In a hand-held vacuum wand, this thumb-pushed valve spool joins tip and pump at rest; pressed 3.5 mm, it shuts off the pump and vents the tip. With depths counted inward from the face it rests against, the button's 4.04 mm hub bore covers −7.1 to −5.1 mm; a hexagon 4 mm across flats guides it from −1.2 to 0; the vent's 5 mm seal bore runs to 1.9 mm, then flares at 15 degrees to 3.5 mm; behind a 7.25 mm chamber, where the tip's port opens at 5.5 mm, a 20-degree lead-in from 6 to 7 mm meets the pump's 6 mm seal bore, which runs from 7 to 13.3 mm, with the pump port at 10.5 mm; and a 4.2 mm spring, 9.3 mm long at rest, stands on a floor at 14.7 mm. It passes 0.6 l/min, bears 30 N at the button's edge (at most 30 x 9.25 = 278 N mm of bending) and dilute isopropanol, and 2,000 are needed a year.

Two O-rings of 1 mm cord do the switching. The front one, centred at 1.35 mm, seals the vent at rest and has left its bore when pressed. The rear one, at 4.15 mm, stands free in the chamber, then moves to 7.65 mm and closes the pump's bore. Groove roots of 3.25 and 4.25 mm leave 0.875 mm for the cord, a 12.5% squeeze.

Stem and tail are 0.06 mm smaller than their guides. They bear over 10.4 mm, end to end, even at rest, which resists jamming under an off-centre thumb.

The tail's 4.4 mm pocket holds the spring and carries the air, which enters through four 1.5 mm cross holes.

I turn the spool from 303 stainless steel, with stem, lands and grooves cut in one chucking so that they run true. At the front groove, the thinnest section, bending gives 278 / 3.4 = 82 MPa, which is safe. A shallow groove keys the button's epoxy.

The part in FreeCAD (millimetres):

```python
"""Spool. It bears at both ends: the stem in the hexagon, and the hollow tail, which holds the spring and passes the air, in the pump's seal bore."""

import FreeCAD as App
import Part
from FreeCAD import Vector

PORT_D = 1.5
HUB_DEPTH = 2
GLUE_GROOVE_D = 3.6
GLUE_GROOVE_W = 1
STEM_BORE = 4
REAR_BORE = 6
SLIDE_PLAY = 0.06
STEM_L, SPOOL_L, FRONT_LAND_D, MIDDLE_LAND_D, SPOOL_CONE = 7.1, 9.4, 4.85, 5.6, (2.3, 3.3)
POCKET_D, POCKET_FLOOR, CROSS_HOLE_DEPTH, SPOOL_CHAMFER = 4.4, 5.4, 6.4, 0.2
GROOVE_W = 1.3
FRONT_RING, REAR_RING, RING_STRETCH = 3.2, 4.2, 0.05  # 70 Shore A, cord within 0.05, squeezed 12.5% and filmed with PFPE grease
FRONT_GROOVE, REAR_GROOVE = 1.35, 4.15
STEM_D, SPOOL_D = STEM_BORE - SLIDE_PLAY, REAR_BORE - SLIDE_PLAY
GROOVES = [(FRONT_RING + RING_STRETCH, FRONT_GROOVE, GROOVE_W), (REAR_RING + RING_STRETCH, REAR_GROOVE, GROOVE_W),
           (GLUE_GROOVE_D, HUB_DEPTH / 2 - STEM_L, GLUE_GROOVE_W)]  # root, depth and width


def turned(*outline):
    """A body of revolution about Z from (radius, height) corners."""
    points = [Vector(r, 0, z) for r, z in outline]
    face = Part.Face(Part.makePolygon(points + points[:1]))
    return face.revolve(Vector(0, 0, 0), Vector(0, 0, 1), 360)


def tube(d, bore, length):
    return Part.makeCylinder(d / 2, length).cut(Part.makeCylinder(bore / 2, length))


stem, front, middle, tail = (d / 2 for d in (STEM_D, FRONT_LAND_D, MIDDLE_LAND_D, SPOOL_D))
spool = turned((0, -STEM_L), (stem - SPOOL_CHAMFER, -STEM_L), (stem, SPOOL_CHAMFER - STEM_L), (stem, 0), (front, 0),
               (front, SPOOL_CONE[0]), (middle, SPOOL_CONE[1]), (middle, REAR_GROOVE), (tail, REAR_GROOVE),
               (tail, SPOOL_L - SPOOL_CHAMFER), (tail - SPOOL_CHAMFER, SPOOL_L), (0, SPOOL_L))
for root, depth, width in GROOVES:
    spool = spool.cut(tube(REAR_BORE, root, width).translated(Vector(0, 0, depth - width / 2)))
spool = spool.cut(Part.makeCylinder(POCKET_D / 2, SPOOL_L - POCKET_FLOOR, Vector(0, 0, POCKET_FLOOR)))
for axis in (Vector(1, 0, 0), Vector(0, 1, 0)):
    start = Vector(0, 0, CROSS_HOLE_DEPTH) - axis * (REAR_BORE / 2)
    spool = spool.cut(Part.makeCylinder(PORT_D / 2, REAR_BORE, start, axis))

result = spool
Part.show(result)
```
